- A marked film on the control panel of a label rewinder. It shows the setting of the pull knob and tidies the panel round the controls.
- Datum: panel centre line and the base top, 0.5 mm below the panel's lower edge, seen from the front.
- Panel holes: 7.3 mm at 0, 61 (knob); 6.2 mm at +20, 21 (toggle); 8.2 mm at −20, 21 (socket). Nuts and the socket's rim clamp on the film.
- Knob: 16 mm skirt, turns 300°, with the gap at the bottom.
- A 3 mm hole 7.8 mm left of the knob's axis is to be hidden.
- Cover screws at ±39, height 15, with 5.6 mm heads, must come out without lifting the film.
- Room: the panel is 94 mm wide; another label starts at height 100.
- Handled daily, in dry rooms with paper dust. 3,000 a year.

Fingers rub the scale every day, so I engrave it instead of relying on surface ink. PET film 0.5 mm thick takes marks 0.3 mm deep and keeps 0.2 mm beneath them. One laser job cuts the outline and the marks, with no die to pay for.

Eleven marks divide the 300° into steps of 30°. They run from 11 to 15 mm radius, starting 3 mm outside the knob's skirt, so the skirt covers none of them at any setting. Each is 0.5 mm wide, which at 500 mm spans about 3.4 minutes of arc. A mark 0.15 mm wide would span only about 1 minute, the limit of good sight. A bare groove has the film's own colour, so the marks are filled with white paint, which stands out from the dark grey film and lies below the surface that fingers rub. It is wiped into the grooves after the laser job, and off the face before it dries.

The film is 77 x 76 mm, from height 8 to 84, and hides the small hole beside the knob. Its control holes match the panel's, so the clamped nuts and the socket's rim cover the cut edges. The lower corners, rounded to 8 mm, are notched at 3.4 mm radius about the cover screws, which leaves 0.6 mm round each head.

The model, in OpenSCAD:

```openscad
// Overlay.

$fn = 96;

M3_CLEAR = 3.4;
SCREW_Y = 39;
SCREW_INSET = 15;
PANEL_SCREWS = [for (u = [-SCREW_Y, SCREW_Y]) [u, SCREW_INSET]];
POT_AT = [0, 61];
TOGGLE_AT = [20, 21];
JACK_AT = [-20, 21];
CONTROL_HOLES = [[POT_AT, 7.3], [TOGGLE_AT, 6.2], [JACK_AT, 8.2]];
POT_TURN = 300;
OVERLAY_W = 77;
OVERLAY_H = 76;
OVERLAY_V = 46;
OVERLAY_T = 0.5;
OVERLAY_R = 8;
// filled with white paint
TICKS = 11;
TICK_IN = 11;
TICK_OUT = 15;
TICK_W = 0.5;
TICK_DEPTH = 0.3;
eps = 0.01;

module overlay() {
    linear_extrude(OVERLAY_T)
        difference() {
            translate([0, OVERLAY_V])
                offset(r = OVERLAY_R)
                    offset(delta = -OVERLAY_R)
                        square([OVERLAY_W, OVERLAY_H], center = true);
            for (hole = CONTROL_HOLES)
                translate(hole[0])
                    circle(d = hole[1]);
            for (at = PANEL_SCREWS)
                translate(at)
                    circle(r = M3_CLEAR);
        }
}

module ticks() {
    translate([POT_AT.x, POT_AT.y, OVERLAY_T - TICK_DEPTH])
        for (i = [0 : TICKS - 1])
            rotate(90 - POT_TURN / 2 + i * POT_TURN / (TICKS - 1))
                translate([TICK_IN, -TICK_W / 2, 0])
                    cube([TICK_OUT - TICK_IN, TICK_W, TICK_DEPTH + eps]);
}

difference() {
    overlay();
    ticks();
}
```
